A mask cassette consists of two side walls and a back that stand on a pod's door, and this part ties their upper ends together, 138.3 mm above the door. With x and y from the door's centre, the walls' outer faces are at x = ±92 mm and they run from y = -49 to 78 mm, at least 12 mm thick from y = -25 mm backwards; the back, 92 mm wide, spans y = 86 to 92 mm, carries two 2 mm dowels at (±30, 89) that rise 2 mm, and pushes rearward here with about 3 N. The pod's shell, 12 N, is lowered over all this by hand and may land on the part if it is badly aimed; its faces pass at x = ±94, y = -51 and y = 94 mm, and its roof stops 5.7 mm above the walls. Per year 100 are needed, dissipative, for an ISO class 5 room and deionised water.

The part has to join three uprights within 5.7 mm of height. A plate 4 mm thick does it and leaves 1.7 mm under the shell's roof. It is milled from dissipative polycarbonate sheet, as one flat outline with holes.

The main area, 184 × 127 mm, ends flush with the walls, so the shell keeps its 2 mm at the sides and front. A tail narrows from 102 to 92 mm and reaches back to y = 92 mm over the cassette's back, with 8 mm radii at its root.

Six M2.5 screws, three to a wall, hold it down. Their countersinks are 1.35 mm deep, so the heads lie flush and can't catch the shell. The back's dowels enter blind holes 2.3 mm deep, which take the 3 N and leave the upper face closed there.

If the shell lands in the middle, 12 N over the 166 mm between the screw rows gives 498 N·mm. On 127 × 4² / 6 = 339 mm³ that makes 1.5 MPa.

The model, in build123d:

```python
"""Cassette top. x and y are from the door's centre, z from the walls' upper ends."""

from build123d import *

CASSETTE_W, CASSETTE_FRONT, CASSETTE_REAR = 184, -49, 78
LID_T = 4
BACK_W, BACK_T, BACK_Y = 92, 6, 89
BACK_R, TAB_R, TAB_FLARE = 3, 8, 5
LID_SCREW_X, LID_SCREW_YS = 83, (-25, 15, 55)
LID_SCREWS = [(s * LID_SCREW_X, y) for s in (-1, 1) for y in LID_SCREW_YS]
BACK_FIXINGS = [(-30, BACK_Y), (30, BACK_Y)]  # the back's dowels
PEG_D = 2
PEG_SOCKET = 2.3
CLEAR = {2.5: 2.9, 3: 3.4, 4: 4.5, 5: 5.5, 6: 6.6}
SINK = 2.24  # ISO 10642 head, in diameters
RUN = 0.05


def over(points, z):
    """Places on a face that looks up."""
    return [Location((x, y, z)) for x, y in points]


def under(points, z):
    """Places on a face that looks down."""
    return [Location((x, y, z), (180, 0, 0)) for x, y in points]


tab, root = BACK_Y + BACK_T / 2, BACK_W / 2 + TAB_FLARE
with BuildPart() as top:
    with BuildSketch() as plan:
        with Locations((0, CASSETTE_FRONT)):
            Rectangle(CASSETTE_W, CASSETTE_REAR - CASSETTE_FRONT, align=(Align.CENTER, Align.MIN))
        Polygon((-root, CASSETTE_REAR), (root, CASSETTE_REAR), (BACK_W / 2, tab), (-BACK_W / 2, tab), align=None)
        fillet(plan.vertices().group_by(Axis.Y)[1].sort_by(Axis.X)[1:3], TAB_R)
        fillet(plan.vertices().group_by(Axis.Y)[-1], BACK_R)
    extrude(amount=LID_T)
    with Locations(*over(LID_SCREWS, LID_T)):
        CounterSinkHole(CLEAR[2.5] / 2, 2.5 * SINK / 2, counter_sink_angle=90)
    with Locations(*under(BACK_FIXINGS, 0)):
        Hole((PEG_D + 2 * RUN) / 2, PEG_SOCKET)

result = top.part
```
